600 a year, two per robot: the piece that holds the battery down from above. The pack weighs 4 kg, is 140 mm wide and stands up through a 143 mm opening in a steel chassis plate. Its flat top is 18.5 mm above the plate. Foam underneath presses it upward all the time, and a jolt over a sill can add up to 100 N on each of the two.

Datum for each: the plate's top face, on the line across the pack where the part lies. There are M4 threads in the plate on this line, 89 mm to each side of the pack's middle. Along the pack there isn't much room. A relay's foot begins 14 mm from the line on one side, and frame posts begin 15.5 mm from it on the other. The battery itself is changed from below, so this part normally stays in place. Dry, indoors.

The strap is a bridge over the pack: 2 mm DC01 sheet, laser cut, bent four times and zinc plated. DC01 bends tightly without cracking, and the load doesn't ask for more.

The bridge's underside is exactly 18.5 mm above the plate, so the foam holds the pack against it and nothing rattles. Between the legs there are 146 mm, 3 to each side of the pack, so the pack slides out downward without rubbing on them.

The width is 26 mm. That is nearly all that relay and posts leave: 1 mm on one side and 2.5 on the other. With 100 N spread over a 148 mm span, the bending moment is 1,850 N mm, which gives about 107 MPa in a 26 × 2 section.

The feet run out to 98 mm, with one 4.5 mm hole each for the M4 screws.

The model, in FreeCAD:

```python
"""Battery strap."""

import math
import FreeCAD as App
import Part
from FreeCAD import Vector

CLEAR = {3: 3.4, 4: 4.5, 5: 5.5, 6: 6.6}  # clearance holes; a tapped hole is drawn at its thread's diameter
FLOOR_Z = 22
TOP_Z, TOP_T = 85, 4
ON_TOP = TOP_Z + TOP_T
SIDES = (1, -1)
THIN_SHEET = 2
BATTERY = (140, 174, 82)
BATTERY_Z = FLOOR_Z + 3.5
STRAP_H = BATTERY_Z + BATTERY[2] - ON_TOP
STRAP, STRAP_W, STRAP_SCREWS = [(-98, 1), (-74, 1), (-74, STRAP_H + 1), (74, STRAP_H + 1), (74, 1), (98, 1)], 26, (89, 40)


def inset(rows, by):
    """The strap's open profile moved to its left."""
    moved = [Vector(x + math.copysign(by, x * by), 0, z + by) for x, z in rows[1:-1]]
    return [Vector(rows[0][0], 0, rows[0][1] + by), *moved, Vector(rows[-1][0], 0, rows[-1][1] + by)]


def round_corners(shape, corners, radius):
    """Fillet the edges that run across the strap through these corners."""
    edges = [e for e in shape.Edges if any(e.CenterOfMass.distanceToPoint(p) < 1e-3 for p in corners)]
    return shape.makeFillet(radius, edges)


def make_battery_strap():
    upper = [Vector(p) for p in inset(STRAP, THIN_SHEET / 2)]
    lower = [
        Vector(x - math.copysign(THIN_SHEET / 2, x) if 0 < k < len(STRAP) - 1 else x, 0, z - THIN_SHEET / 2)
        for k, (x, z) in enumerate(STRAP)
    ]
    section = Part.Face(Part.makePolygon(upper + lower[::-1] + upper[:1]))
    section.translate(Vector(0, -STRAP_W / 2, 0))
    strap = section.extrude(Vector(0, STRAP_W, 0))

    # the inside radius is one thickness
    strap = round_corners(strap, [upper[1], upper[4], lower[2], lower[3]], THIN_SHEET)
    strap = round_corners(strap, [lower[1], lower[4], upper[2], upper[3]], 2 * THIN_SHEET)

    for s in SIDES:
        strap = strap.cut(Part.makeCylinder(CLEAR[4] / 2, 4, Vector(s * STRAP_SCREWS[0], 0, -1)))
    return strap


result = make_battery_strap()
Part.show(result)
```
